- Job: the shelf on which an action camera stands in a gimbal. It is held at one end only.
- Datum: the held end is y 0, the camera's seat is z 0, and the tray lies below.
- Camera: 59 mm along y from the held end, 21 mm deep in the body, 90 g, flat underside. A hook-and-loop strap, 20 mm wide and 2 mm thick, goes round it.
- Bracket at y 0: 25 mm wide, with 2.4 mm screw holes at x ±8.5 and 2.05 mm dowel seats, 1 mm deep, at x ±5. All are 2 mm below the seat.
- A motion sensor is stuck underneath on a 15 × 11 mm foam pad, from y 0.5 to 11.5, and needs solid metal there.
- Landing: 9 N downwards at y 29.5.
- Room along y: 70 mm. Keep it light.
- 1,500 a year, outdoors.

Holding the tray by its end calls for threads and dowels in that end. They lie 2 mm below the seat, so 4 mm of thickness puts them in the middle with 1 mm of metal above and below.

Strength is no problem. Behind the solid root, window and notches leave 5.5 mm of width, and 9 × 17.5/(5.5 × 4²/6) = 11 MPa. The middle can therefore go: a window 11.5 mm wide, from y 12 to 61.5, saves about 6 g. It starts just past the sensor's pad.

Two notches in the sides, 4 mm deep and 45 mm long, take the strap and let it be moved along the camera. They are open because closed slots don't fit within the tray's width: with a rim of 1.4 mm outside them, their outer edges lie only 0.6 mm beyond the camera's body on each side, so the 2 mm strap lacks 1.4 mm of room and can't pass. The strap's hold needs a test. The tray measures 67 × 25 mm.

It is routed from 6061-T6 flat bar, with 0.2 mm edge breaks that spare the strap. The M2 threads, 4.8 mm deep, and the dowel holes are drilled in a jig, and the dowel holes are reamed for a press fit; they are plugged while the tray is anodised.

The model, in build123d:

```python
"""Tray, with z running down. The camera stands on the face z = 0, under its owner's hook-and-loop strap in the two notches."""

from build123d import *

M2 = 2
END_THREAD_L = 4.8  # tapped depth in the held end
DOWEL_D = 2
DOWEL_SPAN = 10
DOWEL_SEAT_L = 3.8
TRAY_L, TRAY_W, TRAY_T, TRAY_CORNER_R, TRAY_SCREW_SPAN = 67, 25, 4, 3.5, 17
WINDOW_W, WINDOW_TO, WINDOW_END_R = 11.5, 61.5, 5
WINDOW_FROM, WINDOW_CORNER_R = 12, 3.5  # leaves solid metal under the sensor's pad
STRAP_NOTCH_X, STRAP_NOTCH_R, STRAP_NOTCH_FROM, STRAP_NOTCH_TO = 8.5, 1.3, 11.5, 56.5  # open to the sides: a rim would leave the strap no room beside the camera
FROM_Y = (Align.CENTER, Align.MIN)


def row(count, pitch, centre=0):
    return [centre + (k - (count - 1) / 2) * pitch for k in range(count)]


def tray_outline():
    with BuildSketch() as outline:
        Rectangle(TRAY_W, TRAY_L, align=FROM_Y)
        fillet(outline.vertices().group_by(Axis.Y)[-1], TRAY_CORNER_R)
        with BuildSketch(mode=Mode.SUBTRACT) as window:
            with Locations((0, WINDOW_FROM)):
                Rectangle(WINDOW_W, WINDOW_TO - WINDOW_FROM, align=FROM_Y)
            fillet(window.vertices().group_by(Axis.Y)[-1], WINDOW_END_R)
            fillet(window.vertices().group_by(Axis.Y)[0], WINDOW_CORNER_R)
        with Locations(*((x, (STRAP_NOTCH_FROM + STRAP_NOTCH_TO) / 2) for x in (-TRAY_W / 2, TRAY_W / 2))):
            RectangleRounded(TRAY_W - 2 * STRAP_NOTCH_X, STRAP_NOTCH_TO - STRAP_NOTCH_FROM, STRAP_NOTCH_R, mode=Mode.SUBTRACT)
    return outline.sketch


TRAY_EDGE = 0.2

with BuildPart() as tray:
    extrude(tray_outline(), TRAY_T)
    chamfer(tray.edges().filter_by(Plane.XY), TRAY_EDGE)
    with BuildSketch(Plane.XZ):
        with Locations(*((x, TRAY_T / 2) for x in row(2, TRAY_SCREW_SPAN))):
            Circle(M2 / 2)
    extrude(amount=-END_THREAD_L, mode=Mode.SUBTRACT)
    with Locations(*(Pos(x, 0, TRAY_T / 2) * Rot(90, 0, 0) for x in row(2, DOWEL_SPAN))):
        Hole(DOWEL_D / 2, DOWEL_SEAT_L)

result = tray.part
```
